A slow turning seam in a robot arm needs a soft part that keeps a thin plastic sliding ring pressed against the moving housing. The seam must keep out dust and splashes (IP54).

The room is a groove round a collar 109 mm across. On one side is the flank of a rubber band, on the other the sliding ring: 109.4 inside, 115.4 outside, 0.5 thick. They stand 2 mm apart when the joint is closed. The arm's skin is 116 across, and nothing may stand out beyond it.

The part turns with the collar, at up to 180°/s against the housing. Before the joint is closed it waits on the neighbouring barrel, 116 across, and is then slipped into place. Temperature 0 to 45 °C. Yearly need: 1,200.

The pressure must be light and even all round, and must survive small errors in the gap. Closed-cell EPDM foam does this and takes up hardly any water. A 3 mm sheet squeezed to 2 mm is compressed by a third, so a few tenths of error still leave it pressing.

The ring is 109.2 inside and 115.4 outside. It sits close on the collar, covers the sliding ring's face and stays 0.3 mm under the skin. To wait on the 116 barrel it stretches by 116 / 109.2, about 6 %, which the foam bears without a slit that could leak.

A flat ring from sheet needs only a steel-rule die, which costs little at 1,200 a year.

The model, in build123d:

```python
"""Large seam gasket."""

import math
from types import SimpleNamespace as Sizes
from build123d import *

LEAD_IN = 0.5  # chamfer on bores, plugs and spigots
LARGE_SEAT = Sizes(r=58, collar=54.5, plug=49.5, throat=47, length=17, screw_at=9, count=24, d=3, screw=10, pin=4, pin_length=8, pin_in=4.5)
SMALL_SEAT = Sizes(r=44, collar=39.5, plug=35, throat=32.5, length=12.5, screw_at=6.5, count=16, d=2.5, screw=10, pin=3, pin_length=6, pin_in=3.5)
FOAM, FOAM_FITTED, SLIDE_RING = 3, 2, 0.5
LARGE = Sizes(
    name="Large", seat=LARGE_SEAT, d=4, r=58, out=72, ring=6, band=4,
    cut=35, slant=22, top=62, crown=5, lid=46.5, dome=3.5,
    # Size 25 hat-type strain wave gear with crossed roller bearing, its wave generator bored H6 to the shaft; bores of its two O-rings; the output flange's pocket
    gear_z=-60, spline=10, race=23, brim=3, gear=55, spline_r=42.5, flex=31.5, cam=12, gear_circle=51, gear_count=12, gear_screw=40, out_circle=38.5, out_count=16, out_screw=25,
    out_ring=66, front_ring=91, pocket=(19, 31, 7),
    # Frameless motor, its plates, bearings (6806), and the seals on both sides of the gear
    front=4, boss=24, boss_length=21, stator=42.5, air_gap=29, stack=18, winding=5, winding_room=1.5, rear_z=12, rear=4, rear_r=51.5, rear_circle=47.5, rear_screw=10,
    bearing=(15, 21, 7), seal=(14, 17.5, 4), nose_seal=(12.5, 16, 4), nose_drop=2.5, cam_seat=13, shaft_bore=10.75, rotor_seat=16.5, flat=12.6, tube=10,
    spring=Sizes(wide=3.4, waves=4, free=2),
    # Brake, encoders, their carrier with the tube's bearing (F6704), and board
    brake=35, brake_height=16, disc=27, brake_circle=31, brake_d=3, brake_screw=16, brake_grip=12, encoder=24, inner_encoder=16.5,
    carrier=43.5, leg=14, leg_circle=39, leg_sunk=5, guide=(10, 13.5, 4), post_circle=37.5, pad=(-26, -34, 10, -24), board=50, plug_x=35, harness_y=18, loop=12, phase_d=2,
    window=(44, -3, 37), notch=24, leads_y=-6,
)
SMALL = Sizes(
    name="Small", seat=SMALL_SEAT, d=3, r=44, out=55, ring=4, band=3,
    cut=27, slant=27, top=55, crown=4, lid=33, dome=2.5,
    # Size 17 gear
    gear_z=-45.5, spline=6.5, race=18, brim=2.5, gear=40, spline_r=30, flex=21.5, cam=8.5, gear_circle=37, gear_count=12, gear_screw=30, out_circle=27, out_count=16, out_screw=16,
    out_ring=45, front_ring=66, pocket=(14, 22, 5),
    # Motor, plates, bearings (6704) and seals
    front=3, boss=16, boss_length=15, stator=31.5, air_gap=19, stack=12, winding=4, winding_room=1, rear_z=8, rear=3, rear_r=39, rear_circle=35.5, rear_screw=8,
    bearing=(10, 13.5, 4), seal=(9, 12, 3), nose_seal=(8, 11, 3), nose_drop=2, cam_seat=8.5, shaft_bore=6.5, rotor_seat=11, flat=8.1, tube=6,
    spring=Sizes(wide=1.8, waves=3, free=1.4),
    # Brake, encoders, carrier, tube's bearing (F6701) and board
    brake=24, brake_height=14, disc=17.5, brake_circle=20.75, brake_d=2.5, brake_screw=12, brake_grip=8.5, encoder=18, inner_encoder=11.5,
    carrier=32, leg=11, leg_circle=28, leg_sunk=2, guide=(6, 9, 4), post_circle=27.5, pad=(-18, -25, 2, -20), board=36.5, plug_x=24, harness_y=11.7, loop=8.5, phase_d=1.3,
    window=(34, -4, 26), notch=16, leads_y=-4.5,
)
WALL = 4
NOSE = Sizes(land=2, angle=25, room=0.8)  # the shaft's land in the nose seal, the lead-in cone beyond it (DIN 3760), and the room before its end
GEAR_ROOM = 0.1
REGISTER = Sizes(out=1.5, wide=2, high=2.5, deep=3)
SPRING_ROOM = 1  # 0.85 to 1.4 at the limits of housing, plates, shaft and bearings
REAR_RECESS = 1
CARRIER_FLOOR, BOARD_BOSS = 2.5, Sizes(wide=6, high=3, inward=3.5)
CAP_POST = 5
BOARD = 1.6
SENSOR_GAP = 0.6
for j in (LARGE, SMALL):  # levels along the axis
    j.nose = -j.out + j.ring + j.band + FOAM_FITTED + SLIDE_RING
    j.race_z = j.gear_z + j.spline
    j.brim_z = j.race_z + j.race
    j.front_z = j.brim_z + j.brim
    j.shoulder = j.front_z + j.front
    j.stack_z = j.shoulder + j.winding_room + j.winding
    j.stack_top = j.stack_z + j.stack
    j.rear_top = j.rear_z + j.rear
    j.brake_z = j.rear_top - REAR_RECESS
    j.brake_top = j.brake_z + j.brake_height
    j.spring_z = j.brake_z - 1.5 - SPRING_ROOM
    j.seal_z = j.front_z - j.boss_length + 1
    j.bearing_z = (j.seal_z + j.seal[2] + 1.5, j.spring_z - j.bearing[2])  # the front one deep in the flexspline, close to the wave generator
    j.bearing_top = j.bearing_z[0] + j.bearing[2]
    j.cam_z = j.gear_z + 1
    j.nose_seal_z = j.gear_z - j.nose_seal[2]
    j.cone_z = j.gear_z - NOSE.land
    j.shaft_z = j.cone_z - round(j.nose_drop / 2 / math.tan(math.radians(NOSE.angle)), 1)
    j.encoder_z = j.brake_top - 4
    j.shaft_top = j.brake_top + 2.8
    j.encoder_top = j.shaft_top + 2
    j.set_z = (j.brake_top + 1.1, j.encoder_top + 1.3)
    j.head_z = j.encoder_top + SENSOR_GAP
    j.floor_z = j.head_z + BOARD
    j.floor_top = j.floor_z + CARRIER_FLOOR
    j.board_z = j.floor_top + BOARD_BOSS.high
    j.board_top = j.board_z + BOARD
    j.guide_z = j.board_z - 0.6 - j.guide[2]
    j.tube_z = -j.out + LEAD_IN
    j.tube_top = j.board_z
    j.boss_z = j.board_top + CAP_POST
    j.cup = j.brake + 0.5
    j.head_circle = j.brake - 2
    j.relief = j.head_circle - 2
    j.inside = j.r - WALL
    j.gear_bore = j.gear + GEAR_ROOM
    j.gear_pilot = j.spline_r + 1
    j.register = j.stator + REGISTER.out


def flat_ring(inner, outer, thick):
    with BuildPart() as part:
        with BuildSketch():
            Circle(outer)
            Circle(inner, mode=Mode.SUBTRACT)
        extrude(amount=thick)
    return part.part


def seam_gasket_radii(j):
    return j.seat.collar + 0.1, j.r - 0.3


j = LARGE

result = flat_ring(*seam_gasket_radii(j), FOAM)
```
